Two folding blades need a hub that bolts to the top of a drone's motor. The datum is the motor's flat top, on its axis.

A 12 mm pilot stands up 5 mm from the motor, with four M4 holes around it at (±9, ±9). Each blade has a round root, 30 mm across and 10.2 mm thick, and turns on an 8 mm shoulder screw with 11 mm of M6 thread. The screws' upper ends are tied together by a separate bridge plate with 8 mm eyes 64 mm apart. Any bridge must fit any hub.

At 3,800 rpm each blade pulls outward with 4.5 kN, shared about equally between hub and bridge. The motor turns the hub with up to 9.5 N m. The propeller is balanced and fitted as one unit, in the open air. We need 960 a year.

Half of each blade's pull, 2.25 kN, bears on a short seat round the screw's shoulder. That points to 7075, milled.

The thread alone would let the screw tilt, so each shoulder stands 3 mm deep in a bored 8 H7 seat. After the 0.3 mm lead-in, 2,250 / (8 x 2.7) = 104 MPa. Both seats are bored in the same set-up as the pilot, within a position zone of 0.03 mm; that makes bridges interchangeable and keeps the blades central.

The height follows from the screw: a 3 mm seat, 11 mm of thread and 1 mm to spare make 15 mm. The outline is a slot shape, 92 x 30 mm, as wide as the blade roots, with 10 mm of metal outside each seat.

The four M4 heads sit in wells 7.5 mm deep, below the top face, so they stay clear of the folding roots.

The model, in CadQuery:

```python
"""Propeller hub."""

import cadquery as cq

CLEAR = {2: 2.4, 3: 3.4, 4: 4.5, 6: 6.6}  # clearance holes
LEAD_IN = 0.5
PIVOT_D = 8
SCREW_WELL = 7.5
PILOT_D = 12
HUB_L, HUB_W, HUB_H, HUB_SCREW, HUB_WELL, HUB_SEAT, HUB_LEAD_IN, BLADE_PIVOT = 92, 30, 15, 9, 7.5, 3, 0.3, 32  # the blade screws' shoulders stand in bored seats
BOTH = (1, -1)


def corners(x, y):
    return [(i * x, k * y) for i in BOTH for k in BOTH]


hub = (
    cq.Workplane("XY")
    .slot2D(HUB_L, HUB_W)
    .extrude(HUB_H)
    .faces(">Z")
    .workplane(origin=(0, 0, 0))
    .hole(PILOT_D)
    .faces("<Z")
    .edges("%CIRCLE")
    .edges(cq.selectors.RadiusNthSelector(0))
    .chamfer(LEAD_IN)
)
hub = (
    hub.faces(">Z")
    .workplane(origin=(0, 0, 0))
    .pushPoints(corners(HUB_SCREW, HUB_SCREW))
    .cboreHole(CLEAR[4], SCREW_WELL, HUB_WELL)
)
hub = (
    hub.faces(">Z")
    .workplane(origin=(0, 0, 0))
    .pushPoints([(k * BLADE_PIVOT, 0) for k in BOTH])
    .cboreHole(6, PIVOT_D, HUB_SEAT)
    .faces(">Z")
    .edges("%CIRCLE")
    .edges(cq.selectors.RadiusNthSelector(1))  # the rims of the blade seats
    .chamfer(HUB_LEAD_IN)
)

result = hub
```
